In a robot cleaner's wheel gearbox, two identical double gears sit one after the other between the motor and the output gear, each reducing 46 to 12 at module 0.6, 20° pressure angle and 17.4 mm centres. Each turns in grease on a fixed 2 mm steel pin between stops 8.9 mm apart; from its motor-side face, the driving pinion (12 teeth, shift +0.3) covers 0 to 3.5 mm, and the driven 46-tooth gear (shift -0.3) lies from 4.4 to 7.9 mm in the first position and from 4.2 to 8.5 mm in the second. The first turns at up to 1,570 rpm, the second passes a peak of 0.4 N m to the output gear, and with two gearboxes in a robot 400,000 gears are needed a year.

One gear has to serve both positions, so its small teeth follow the worse one. There 0.4 N m at a pitch radius of 13.8 mm makes 29 N. Over 4.3 mm of contact, and with a form factor of about 0.3, the tooth root sees 29 / (4.3 x 0.6 x 0.3) = 37 MPa.

Acetal yields near 65 MPa and runs well on a steel pin, and moulding gives both sets of teeth in one shot. The large gear is 3.5 wide, and the small one adds 5 mm, which covers either mate. Shifts of -0.3 and +0.3 match the neighbours and keep the 12 teeth free of undercut.

The bore is 2.2, and the length of 8.5 leaves 0.4 between the stops. Hollows 0.8 deep in both faces thin the web to 1.9, so the rim cools evenly and stays round.

CAD program (build123d, mm):

```python
"""Step gear."""

from math import acos, cos, degrees, pi, radians, sin, tan
from build123d import *

DRAFT = 0.6
MODULE, PINION_TEETH, WHEEL_TEETH, SHIFT = 0.6, 12, 46, 0.3  # three like stages
GEAR_W = 3.5
GEAR_L = 8.5
GEAR_BORE = 2.2
CUT = Mode.SUBTRACT


def slope(angle):
    return tan(radians(angle))


def polar(r, angle):
    return r * cos(radians(angle)), r * sin(radians(angle))


def grown(face, by):
    return Face(face.outer_wire().offset_2d(by, kind=Kind.INTERSECTION))


def prism(face, z0, z1, draft=DRAFT):
    """The face at z0, drawn to z1 and narrowing by the draft; a negative draft widens it."""
    if draft < 0:
        return prism(grown(face, abs(z1 - z0) * slope(-draft)), z1, z0, -draft)
    face = face if face.normal_at().Z > 0 else -face
    up = (0, 0, abs(z1 - z0))
    solid = Solid.extrude_taper(face, up, draft) if draft else Solid.extrude(face, up)
    return Pos(0, 0, z0) * (solid if z1 > z0 else solid.mirror(Plane.XY))


def peg(x, y, d, z0, z1, draft=DRAFT):
    """A round of diameter d at z0 that narrows toward z1; a negative draft widens it."""
    plane, h = Plane((x, y, z0), (1, 0, 0), (0, 0, z1 - z0)), abs(z1 - z0)
    return Solid.make_cone(d / 2, d / 2 - h * slope(draft), h, plane) if draft else Solid.make_cylinder(d / 2, h, plane)


def teeth(module, count, shift, turn=0):
    """Involute outline, 20 degrees; a pinion's tips are shortened. At turn 0 a tooth lies on +x, at 0.5 a gap."""
    pitch_r, pressure = module * count / 2, radians(20)
    base, root = pitch_r * cos(pressure), pitch_r - module * (1.25 - shift)
    tip, start = pitch_r + module * (shift + (0.85 if shift > 0 else 1)), max(base, root)
    involute = lambda a: tan(a) - a
    half = lambda r: degrees((pi / 2 + 2 * shift * tan(pressure) - 0.1) / count + involute(pressure) - involute(acos(base / max(r, base))))
    edges = []
    for k in range(count):
        mid = (k + turn) * 360 / count
        flanks = [[polar(r, mid + way * half(r)) for r in (start, (start + tip) / 2, tip)] for way in (-1, 1)]
        edges += [Edge.make_three_point_arc(*f) for f in flanks] + [Edge.make_line(flanks[0][2], flanks[1][2])]
        if root < base:
            edges += [Edge.make_line(polar(root, mid + way * half(root)), f[0]) for way, f in zip((-1, 1), flanks)]
        edges.append(Edge.make_line(polar(root, mid + half(root)), polar(root, mid + 360 / count - half(root))))
    return Face(Wire(edges))


def web_hollow(inner, outer, z0, z1):
    return peg(0, 0, 2 * outer, z0, z1, 0) - peg(0, 0, 2 * inner, z0, z1, 0)


with BuildPart() as gear:
    add(prism(teeth(MODULE, WHEEL_TEETH, -SHIFT, 0.5), 0, GEAR_W, 0))
    add(prism(teeth(MODULE, PINION_TEETH, SHIFT), GEAR_W, GEAR_L, 0))
    add([web_hollow(4.6, 11, 0, 0.8), web_hollow(4.6, 11, GEAR_W - 0.8, GEAR_W), peg(0, 0, GEAR_BORE, 0, GEAR_L, 0)], mode=CUT)

result = gear.part
```
